Fitters set a door closer's spring force by turning this screw with a 4 mm hex key from outside the body. Take the inner bearing face of the body's end plug as datum. Outward, the screw passes 14 mm through the plug and ends flush with it. The plug has a 10 mm bore, with a recess 17.5 mm across and 2.5 deep at its outer face and another, 2 deep, round the bearing face. Inward, a spring seat 9 mm long, tapped M8 x 1.25 and countersunk to 11 mm on the plug's side, must travel 26 mm and never run off. Springs leave 12 mm of clear diameter beyond the seat. They press the seat toward the plug with up to 2.7 kN and keep it from turning. Oil at up to 60 bar must not leak out, and the setting must not creep. Yearly need: 50,000.

Spring force runs through the thread into a collar on the plug. A collar 16 mm across and 2.5 thick bears on about 122 mm², so 2.7 kN gives 22 MPa. The M8 thread's 36.6 mm² stress area sees about 75 MPa. Its lead angle is 3.2 degrees, below the friction angle even with a dry lubricant, so the setting stays.

At this volume the screw is cold headed from 23MnB4, with thread and grooves rolled. A short neck beside the collar takes the thread's run-out, and the seat's countersink passes over it.

The 9.9 mm stem has a groove for an 8 x 1.2 O-ring, squeezed by 17%, and one for a 10 mm circlip that sits in the outer recess. The hex socket is 4.08 mm across flats. Beyond the thread a 6 mm tip is cross drilled for a 2 mm spring pin. Fitted after the seat, the pin stops it at the end of its 26 mm.

The part in CadQuery (millimetres):

```python
"""Power screw. The collar bears on z = 0; the thread points to +z."""

import cadquery as cq

PIN_D = 2
POWER_D, POWER_PITCH, POWER_L, POWER_STEM, POWER_KEY, COLLAR_D, COLLAR_T = 8, 1.25, 34, 10, 4.08, 16, 2.5
POWER_TIP = 6
POWER_TIP_L = 5
RECESS_L = 2.5
STEM_L = 14
CLIP_GROOVE = 9.6
CLIP_SLOT = 1.1
CLIP_AT = RECESS_L - 0.1
POWER_SEAL, POWER_GROOVE, POWER_GROOVE_AT = (8, 1.2), 1.6, 8
SEAT_L = 9
POWER_TRAVEL = 26
POWER_PIN_AT = COLLAR_T + POWER_TRAVEL + SEAT_L + PIN_D / 2


def turned(*profile):
    """A solid of revolution about z from (radius, z) points."""
    return cq.Workplane("XZ").polyline(profile).close().revolve(360, (0, 0, 0), (0, 1, 0))


def stepped(*steps):
    """A round bar or bore along z from (diameter, from, to) steps."""
    return turned((0, steps[0][1]), *[(d / 2, z) for d, *ends in steps for z in ends], (0, steps[-1][2]))


def rolled_from(d, pitch):
    """The blank's diameter under a rolled thread."""
    return d - 0.65 * pitch


stem, groove, clip, neck, tip = POWER_STEM - 0.1, POWER_GROOVE_AT - STEM_L, CLIP_AT - STEM_L, COLLAR_T + POWER_PITCH, COLLAR_T + POWER_L
screw = stepped(
    (stem, -STEM_L, clip - CLIP_SLOT),
    (CLIP_GROOVE, clip - CLIP_SLOT, clip),
    (stem, clip, groove),
    (POWER_SEAL[0], groove, groove + POWER_GROOVE),
    (stem, groove + POWER_GROOVE, 0),
    (COLLAR_D, 0, COLLAR_T),
    (rolled_from(POWER_D, POWER_PITCH), COLLAR_T, neck),
    (POWER_D, neck, tip),
    (POWER_TIP, tip, tip + POWER_TIP_L),
)
key = (
    cq.Workplane("XY", origin=(0, 0, -STEM_L))
    .polygon(6, POWER_KEY, circumscribed=True)
    .extrude(POWER_KEY)
    .rotate((0, 0, 0), (0, 0, 1), 30)
)
pin = (
    cq.Workplane("XZ", origin=(0, 0, POWER_PIN_AT))
    .circle(PIN_D / 2)
    .extrude((POWER_D + 1) / 2, both=True)
)

result = screw.cut(key).cut(pin)
```
